A toy robot trails two small idler wheels, and they need an axle. Measure along it from the toy's middle.

Each wheel is 12 mm in diameter and 3.5 wide, centred at ±22. One has a 1.94 bore and must turn with the axle. The other has a 2.15 bore and a hub 3.4 long, and must spin freely without coming off, so that the toy can swing round. Between the wheels the axle lies in a greased trough 2.3 wide, out to ±19.9. Two feet, 6 wide and centred at ±15.5, bear on it from above. Beyond the wheels, slots 4.0 wide leave room out to ±24.9.

When a child presses on the toy, each wheel carries 13 N. Indoor use, 200,000 a year.

One wheel pressed on and one free means the axle needs a stop at one end only. I form a head there, 3.4 mm across and 0.8 mm thick, inside the slot's 4.0 mm. A retaining clip would be one more part to fit and lose.

The shank is 2 mm, for the 1.94 mm bore to grip and the 2.15 mm bore to run on. The worst bending is at the feet's outer edge, 18.5 mm out: 13 N x 3.5 mm = 45.5 N·mm, or 58 MPa. Soft C10C steel carries that and heads well, and at this volume heading wire beats turning bar.

Under the head the length is 47.5 mm, which brings the plain end flush with the pressed wheel. That end has a 0.3 mm chamfer to lead the wheel on. Just behind it, a straight knurl 3 mm long bites into the wheel's bore. A smooth shank would hold the wheel by 0.06 mm of squeeze alone, which its plastic loses as it creeps. The knurl is rolled to 2.08 mm across its crests, and to 2.1 mm at most, so that the free wheel's 2.15 mm bore still slides over it.

CAD program (CadQuery, mm):

```python
"""Idler axle, along z. z = 0 is the underside of the head, 23.75 mm from the toy's middle; the plain end is at z = 47.5."""

import cadquery as cq

IDLER_WIDTH = 3.5
IDLER_TRACK = 44
SHAFT_D = 2
SHAFT_CHAMFER = 0.3

IDLER_AXLE_HALF = IDLER_TRACK / 2 + IDLER_WIDTH / 2
AXLE_HEAD_D, HEAD_HEIGHT = 3.4, 0.8  # keeps the free idler on its axle
KNURL_D, KNURL_LENGTH, KNURL_RIDGES, RIDGE_D = 2.08, 3, 16, 0.3  # grips the pressed wheel, and passes the free idler's 2.15 bore; the rolled grooves between the ridges are not drawn
length = 2 * IDLER_AXLE_HALF

shaft = cq.Workplane("XY").circle(SHAFT_D / 2).extrude(length).edges(">Z").chamfer(SHAFT_CHAMFER)
head = cq.Workplane("XY").circle(AXLE_HEAD_D / 2).extrude(-HEAD_HEIGHT).edges("<Z").fillet(SHAFT_CHAMFER)

knurl_end = length - SHAFT_CHAMFER - 0.1
knurl = (
    cq.Workplane("XY", origin=(0, 0, knurl_end - KNURL_LENGTH))
    .polarArray((KNURL_D - RIDGE_D) / 2, 0, 360, KNURL_RIDGES)
    .circle(RIDGE_D / 2)
    .extrude(KNURL_LENGTH)
)

result = shaft.union(head).union(knurl)
```
